The first gear of a toy's wheel drive sits on a small motor's shaft, which is 1.0 mm across, stands 4 mm out of the motor, and has a flat over its last 2.5 mm that leaves 0.8 mm. It turns a 28-tooth plastic gear of module 0.4, 20° pressure angle and profile shift −0.3, whose axis is 7.6 mm away and whose 1.6 mm wide teeth begin 1.8 mm from the motor's face; a fixed post 0.25 mm beyond the shaft's end closes the space. The ratio is to be 2.8, at 8,900 rpm and at most 0.6 mN m, in a greased, closed case; 200,000 pieces are needed each year.

A ratio of 2.8 against 28 teeth means 10 teeth. So few would be undercut at the root, so the profile is shifted by +0.3. That lessens the undercut and thickens the teeth, and with the mating gear's −0.3 it keeps the 7.6 mm distance.

The load is small: 0.6 N mm on a 2 mm pitch radius is 0.3 N at the tooth. Moulded acetal carries that and runs quietly.

The bore has the shaft's D shape with 0.05 mm of play, so the flat carries the torque and no press fit strains the 1.1 mm of plastic under the teeth. A lead-in on the motor's side helps it on to the shaft.

The pinion is 2.5 mm wide, as long as the flat. It overlaps the 1.6 mm gear on both sides, and it is held between the flat's shoulder and the post.

The model, in OpenSCAD:

```openscad
// Pinion. The flat carries the torque; the flat's shoulder and the fixed post keep it in place.
//
// Its face toward the motor lies on z = 0, 1.5 mm from the motor's own face; +z points to the motor.

$fn = 96;

LEAD_IN = 0.3;
MODULE = 0.4;
PINION_TEETH = 10;
SHIFT = 0.3;
BACKLASH = 0.08;
PINION_W = 2.5;
MOTOR_SHAFT = [1, 4];
SHAFT_FLAT = 0.8;  // across the flat of the motor's shaft
PIN_PLAY = 0.05;
eps = 0.01;

function along(angle) = [cos(angle), sin(angle)];

// The points of an arc from a through b to c.
function arc(a, b, c, steps = 8) =
    let (
        u = b - a,
        v = c - a,
        centre = a + [v.y * (u * u) - u.y * (v * v), u.x * (v * v) - v.x * (u * u)] / (2 * cross(u, v)),
        p = a - centre,
        q = c - centre,
        sweep = atan2(cross(p, q), p * q)
    )
    [for (i = [0:steps])
        let (t = sweep * i / steps)
        centre + [p.x * cos(t) - p.y * sin(t), p.x * sin(t) + p.y * cos(t)]];

// A hole down from z = 0 with a lead-in.
module bore(depth, d, lead = LEAD_IN) {
    r = d / 2;
    rotate_extrude()
        polygon([[0, eps], [r + lead, eps], [r + lead, 0], [r, -lead], [r, -depth - eps], [0, -depth - eps]]);
}

// The outline of an involute spur gear of 20 degrees, with a tooth on +x.
module toothed(teeth, shift) {
    pitch = MODULE * teeth / 2;
    angle = 20;
    base = pitch * cos(angle);
    root = pitch + MODULE * (shift - 1.25);
    tip = pitch + MODULE * (shift + (shift > 0 ? 0.9 : 1));
    half = ((PI / 2 + 2 * shift * tan(angle)) / teeth - BACKLASH / 4 / pitch + tan(angle)) * 180 / PI - angle;
    start = max(base, root);
    middle = start + 0.45 * (tip - start);

    function pressure(r) = acos(min(base / r, 1));
    function flank(r) = half - tan(pressure(r)) * 180 / PI + pressure(r);
    function at(r, s, k) = r * along(360 * k / teeth + s * flank(r));

    polygon([for (k = [0:teeth - 1])
        each concat(
            root < base ? [at(root, -1, k)] : [],
            arc(at(start, -1, k), at(middle, -1, k), at(tip, -1, k)),
            arc(at(tip, 1, k), at(middle, 1, k), at(start, 1, k)),
            root < base ? [at(root, 1, k)] : []
        )]);
}

// What the flat takes off the motor's shaft, where the pinion sits.
module shaft_flat(start, play = 0) {
    translate([SHAFT_FLAT - MOTOR_SHAFT[0] / 2 + play, -2, start - 1])
        cube([2, 4, PINION_W + 2]);
}

module pinion() {
    difference() {
        translate([0, 0, -PINION_W])
            linear_extrude(PINION_W)
                toothed(PINION_TEETH, SHIFT);
        difference() {
            bore(PINION_W, MOTOR_SHAFT[0] + PIN_PLAY);
            shaft_flat(-PINION_W, PIN_PLAY / 2);
        }
    }
}

pinion();
```
